Soldered leads stick out under a circuit board, and bare or thinly coated metal lies below them. We need something between the two, at up to 57 V. Origin: centre of the case floor, z up from its underside.

The board's underside is at z 12. The highest metal under it is four flat lands at z 8.5 running the full 105 mm in x: two are 5.2 mm wide at y ±29.5, each with a 1.3 mm slit along its middle, and two begin at y ±62.5 and end at the walls, y ±66. The part may rest on these. The leads nearest the case's +x end are those of three lamps, which stand on the board at x 47.4 to 52, y -62.8, -57.6 and -52.4.

Six posts, 4.2 mm in diameter, pass through at (±42, ±56) and (-26.5, ±19). A soft heat pad, 32 x 12 mm at (-22, -44.5), must also pass; it swells about 1 mm on each side when squeezed. The area reaches 85 °C or so. It is fitted by hand, before the board, 4,000 times a year.

A film is enough at 57 V, and it must leave room for the leads. Polyester 0.25 mm thick leaves 3.25 mm below the board, bears the temperature and is stiff enough to span between the lands. It is self-adhesive, so it stays put while the board goes in.

The outline is 99.5 x 129 mm with 1 mm corners, from x -48 to 51.5 and from y -65 to 64. At y 64 the edge lies 1.5 mm onto the outer land and stops 2 mm short of the wall; at y -65 it lies 2.5 mm onto the land and stops 1 mm short. So the sheet goes in without trimming, but not straight down: the earth nut on the -y wall, at x 30.7, reaches in to y -64.5, 0.5 mm over the sheet's edge. The assembler holds the sheet 1 mm toward +y until it is below the nut, which ends at z 15, and then lets it down over the posts, which end at z 12.

The sheet lies off the case's middle because of the lamps' leads. A centred one of 96 x 128 mm would end at x 48 and y -64, but the lamps stand as far out as x 52, and the outer one's leads, 2.54 mm apart, reach y -64.1. They would have only air between them and the land 3.5 mm below the board. So the +x and -y edges go out to 1 mm short of the case's end and wall. The last 0.5 mm under the lamps needs no film, as their leads bend down behind their faces.

Post holes are 5.5 mm, 0.65 mm clear all round, which allows for placing by hand. The pad's window is 34 x 14 mm: the pad's size plus 1 mm per side for its swelling. It also shows the assembler where the pad goes.

The shape is a plain outline with round holes and one rounded window, so a steel-rule die cuts it in one stroke.

CAD program (CadQuery, mm):

```python
"""Insulating sheet, drawn with its underside on z = 0; in the case this lies on the four lands at z 8.5. x and y are the case's.
Its window places the heat pad."""

import cadquery as cq

FILM, FILM_T, FILM_HOLE, CUT_R = (99.5, 129), 0.25, 5.5, 1
FILM_AT = (1.75, -0.5)  # the film's middle, off the case's so that it reaches under the lamps' leads
CHIP_POSTS = [(-26.5, y) for y in (-19, 19)]  # the two posts nearest the middle
STANDOFFS = [(x, y) for x in (-42, 42) for y in (-56, 56)] + CHIP_POSTS
CONVERTER_AT, CONVERTER_PAD = (-22, -44.5), (32, 12)  # the heat pad's middle and size
PAD_BULGE = 1


def film_window():
    return (
        cq.Workplane("XY")
        .center(*CONVERTER_AT)
        .rect(*(size + 2 * PAD_BULGE for size in CONVERTER_PAD))
        .extrude(FILM_T)
        .edges("|Z")
        .fillet(CUT_R)
    )


film = (
    cq.Workplane("XY")
    .center(*FILM_AT)
    .rect(*FILM)
    .extrude(FILM_T)
    .edges("|Z")
    .fillet(CUT_R)
    .cut(cq.Workplane("XY").pushPoints(STANDOFFS).circle(FILM_HOLE / 2).extrude(FILM_T))
    .cut(film_window())
)

result = film
```
